Inside a closed laser housing, one piece should carry the whole optical set, so that it can be built and adjusted on the bench and then slid in from the front. 1,000 a year.

Datum: the front fixing screw, on the housing's centre line (mm to the rear).
- Two M4 screws come up through the housing's floor at 0 and 120.
- Ribs on the floor leave a slot 36.6 wide, with hooks that overhang it 3.4 above the floor. The slot's lower corners have a radius of 0.5.
- A diode clamp, 48 long and 30 wide, stands centred at 30 on a cooling plate 30 x 30 x 3.6. Two M3 screws at 11 and 49 pull it down from below.
- A circuit board stands on four M3 posts at 73 and 129, ±12 across, 14 high.

The load is about 0.4 kg. The cooling plate gives off about 5 W, which must reach the housing's floor. Air outside reaches 65 °C.

Heat and sliding fit decide this part. It has to lie flat on the housing's floor, so nothing may stick out below. It also has to pass under hooks at 3.4 mm, so 3 mm plate is the thickest stock size that slides.

I take 5052 aluminium. Through 3 mm of it, 5 W from a 30 mm square plate costs only about 0.1 K, so the contact faces matter more than the metal.

The strip is 148 x 36 mm, 0.6 mm narrower than the slot, which keeps the beam in line with the housing. Corners are rounded by 3 mm to enter the ribs easily.

The lower edge has a 0.5 mm x 45° chamfer all round. Sharp long edges would ride on the 0.5 mm radii at the ribs' feet, which would leave an air gap of 0.04 mm under a centred strip, and more under one that sits to one side. With the chamfer, the flat underside ends 17.5 mm from the strip's middle. Pushed 0.3 mm aside, against a rib, it reaches 17.8 mm, just where the radius starts, so the strip still lies flat.

The clamp's M3 screws are countersunk from below. The floor screws meet pressed-in nuts in 5.4 mm holes, because nobody can reach a loose nut in there. The board's posts are pressed into 4.2 mm holes. Outline and corners are laser-cut, a 45° cutter then chamfers the lower edge, and a jig places all the holes.

CAD program (CadQuery, mm):

```python
"""Optics tray. x runs to the rear from a point 38 mm behind the front fixing screw; the underside lies on z = 0."""

import cadquery as cq

TRAY_X, TRAY_W, TRAY_T, TRAY_SCREW_XS = (-48, 100), 36, 3, (-38, 82)
TRAY_CHAMFER = 0.5  # round the lower edge, to clear the radii at the feet of the housing's ribs
CLAMP_X = -8
CLAMP_SCREW_PITCH = 38
LASER_BOARD_X = 63
LASER_BOARD_PITCH = (56, 24)
CLEAR = {3: 3.4, 4: 4.5, 5: 5.5, 6: 6.6, 8: 9, 10: 11}
CLINCH_HOLE, STANDOFF_D, COUNTERSINK = 5.4, {3: 4.2, 4: 7.1}, {3: 6.9}

TRAY_SCREWS = [(x, 0) for x in TRAY_SCREW_XS]
CLAMP_SCREWS = [(way * CLAMP_SCREW_PITCH / 2, 0) for way in (-1, 1)]

result = (
    cq.Workplane("XY")
    .box(TRAY_X[1] - TRAY_X[0], TRAY_W, TRAY_T, centered=(True, True, False))
    .translate((sum(TRAY_X) / 2, 0, 0))
    .edges("|Z")
    .fillet(3)
    .faces("<Z")
    .edges()
    .chamfer(TRAY_CHAMFER)
    .faces(">Z")
    .workplane(origin=(0, 0, 0))
    .pushPoints(TRAY_SCREWS)
    .hole(CLINCH_HOLE)
    .faces(">Z")
    .workplane(origin=(LASER_BOARD_X, 0, 0))
    .rarray(*LASER_BOARD_PITCH, 2, 2)
    .hole(STANDOFF_D[3])
    .faces("<Z")
    .workplane(origin=(CLAMP_X, 0, 0))
    .pushPoints(CLAMP_SCREWS)
    .cskHole(CLEAR[3], COUNTERSINK[3], 90)
)
```
